A small unmanned helicopter's 12 mm mast runs in three ball bearings, 12 × 24 × 6 mm, and this part holds one of them between two side plates. Take the mast axis and the plane of the fixing holes as datum: the plates' inner faces stand 30 mm to each side, and each has 3.4 mm holes 10 mm ahead of and behind the axis and a 3 mm dowel hole between them, for dowels that reach 6 mm inward. A rotating part presses on the bearing's inner ring 5 mm from the datum plane, so the bearing must end flush there. The worst load is 360 N along the mast, away from that face, with 250 N across it from the gears. We need 75 a year, for use in dust and dew.

The block has to place a bearing exactly and pass 360 N into two thin plates. I mill it from 6061 plate, 60 × 34 × 10 mm, and anodise it.

The seat is 23.99 mm across and 6 mm deep, so the bearing is a light press fit and ends flush. Behind it a 21 mm hole leaves a shoulder 1.5 mm wide. The thrust bears on π/4 × (24² − 21²) = 106 mm², or 3.4 MPa.

Each end has two M3 threads, 7 mm deep, and a reamed dowel hole between them. The dowels set the position, so the screws can stay loose until the mast has squared the block. With 180 N along the mast and 125 N across it at each end, one dowel alone would see 219 / 7.1 = 31 MPa in shear.

Two 9 mm holes lighten the block. They leave 3.5 mm of wall round the seat and 5.5 mm for each dowel to grip.

The model, in build123d:

```python
"""Mast block."""

from collections import namedtuple
from build123d import *

NIP = 0.01  # off a seat whose bearing a shoulder or flange also holds, fit M6
PITCH = {2: 0.4, 3: 0.5, 4: 0.7, 5: 0.8, 6: 1}
B6901 = (12, 24, 6)
DOWEL_D = 3
DOWEL_PRESS = DOWEL_D - 2 * NIP
FRAME_IN = 30
MAST_BLOCK = (34, 10)  # long, thick
MAST_BLOCK_SCREW = 10
X = Vector(1, 0, 0)
Z = Vector(0, 0, 1)
UP = (Align.CENTER, Align.CENTER, Align.MIN)
CUT = Mode.SUBTRACT
SIDES = (1, -1)


def housing(size):
    """The bore that a bearing is pressed into."""
    return size[1] - NIP


Bore = namedtuple("Bore", "at along d depth kind")  # kind: drill, ream, tap (through), blind tap or insert


def bore(holes):
    """Holes; under a blind thread the tap drill goes two pitches further."""
    for hole in holes:
        with Locations(Plane(hole.at, z_dir=hole.along)):
            Cylinder(hole.d / 2, hole.depth, align=UP, mode=CUT)
            if hole.kind == "blind tap":
                Cylinder((hole.d - PITCH[hole.d]) / 2, hole.depth + 2 * PITCH[hole.d], align=UP, mode=CUT)


def post(point, along, d, length, mode=Mode.ADD):
    with Locations(Plane(point, z_dir=along)):
        Cylinder(d / 2, length, align=UP, mode=mode)


def pierce(points, d):
    """Round holes in a sketch."""
    with Locations(*points):
        Circle(d / 2, mode=CUT)


def frame_threads(apart):
    """Threads for the frame screws in both ends of a block."""
    return [Bore((s * FRAME_IN, y, 0), -X * s, 3, 7, "blind tap") for s in SIDES for y in sorted({-apart, apart})]


DOWEL_HOLES = [Bore((s * FRAME_IN, 0, 0), -X * s, DOWEL_PRESS, 12, "ream") for s in SIDES]  # they run out into the lightening holes
MAST_BLOCK_HOLES = frame_threads(MAST_BLOCK_SCREW) + DOWEL_HOLES
size = MAST_BLOCK
bearing = B6901
holes = MAST_BLOCK_HOLES

length, thick = size
with BuildPart() as piece:
    with BuildSketch(Plane.XY.offset(-thick / 2)):
        RectangleRounded(2 * FRAME_IN, length, 1.5)
        Circle(bearing[1] / 2 - 1.5, mode=CUT)
        pierce([(s * (bearing[1] / 2 + 8), 0) for s in SIDES], 9)
    extrude(amount=thick)
    post((0, 0, thick / 2), -Z, housing(bearing), bearing[2], CUT)
    bore(holes)

result = piece.part
```
